Each motor on the drone has a curved rail beside it that keeps hands and branches off the spinning bell. Four of these posts hold the rail up.

Taking the post's lower end as datum, it stands on a 2 mm cover plate at z = 0 and carries a 2 mm rail whose underside is at z = 74. Both have 3.4 mm holes on the post's axis and are fixed with M3 x 10 screws from outside. The axis is 70 mm from the motor shaft; the bell's radius is 47 mm.

A knock of 50 N on the rail is shared by the four posts. They are exposed to rain, dust and crop chemicals. Quantity: 32,000 a year.

A plain round post can be turned from 6061-T6 bar in quantity, then anodised against the chemicals. It is 74 mm long and 6 mm in diameter, which leaves 20 mm between post and bell.

Its share of the knock is 12.5 N. If it acted as a free cantilever, that would give 12.5 N x 74 mm = 0.93 N m at the foot. The threaded end, a 6 mm rod with a 3 mm hole, has a section modulus of about 20 mm³, so the stress is 46 MPa.

Both ends are tapped M3. After passing 2 mm of sheet, the screw reaches 8 mm into 9 mm of thread, and the drill goes on to 11 mm for the tap's lead. The ends are alike, so the post can't be fitted upside down. A 0.4 mm chamfer takes off the sharp edges.

CAD program (FreeCAD, mm):

```python
"""Guard post."""

import math

import FreeCAD as App
import Part
from FreeCAD import Vector

GUARD_POST_D = 6
GUARD_POST_L = 74
UP, DOWN = Vector(0, 0, 1), Vector(0, 0, -1)


def tan(angle):
    return math.tan(math.radians(angle))


def blind_hole(d, at, way, depth, drill=None, drilled=None):
    """A drilled hole with its point; if tapped, d is the thread and the drill goes on to drilled."""
    drill, drilled = drill or d, drilled or depth
    points = [(0, 0), (d / 2, 0), (d / 2, depth), *([(drill / 2, depth), (drill / 2, drilled)] if drill < d else []), (0, drilled + drill / 2 / tan(59))]
    profile = Part.makePolygon([Vector(x, 0, z) for x, z in points + points[:1]])
    hole = Part.Face(profile).revolve(Vector(0, 0, 0), UP, 360)
    hole.Placement = App.Placement(at, App.Rotation(UP, way))
    return hole


POST_THREADS = {3: (2.5, 9, 11), 4: (3.3, 11, 14)}  # tap drill, depth of thread, depth drilled
POST_CHAMFER = 0.4
d = GUARD_POST_D
length = GUARD_POST_L
thread = 3

drill, depth, drilled = POST_THREADS[thread]
body = Part.makeCylinder(d / 2, length)
body = body.makeChamfer(POST_CHAMFER, [e for e in body.Edges if isinstance(e.Curve, Part.Circle)])
body = body.cut(blind_hole(thread, Vector(0, 0, 0), UP, depth, drill, drilled))
body = body.cut(blind_hole(thread, Vector(0, 0, length), DOWN, depth, drill, drilled))

result = body
Part.show(result)
```
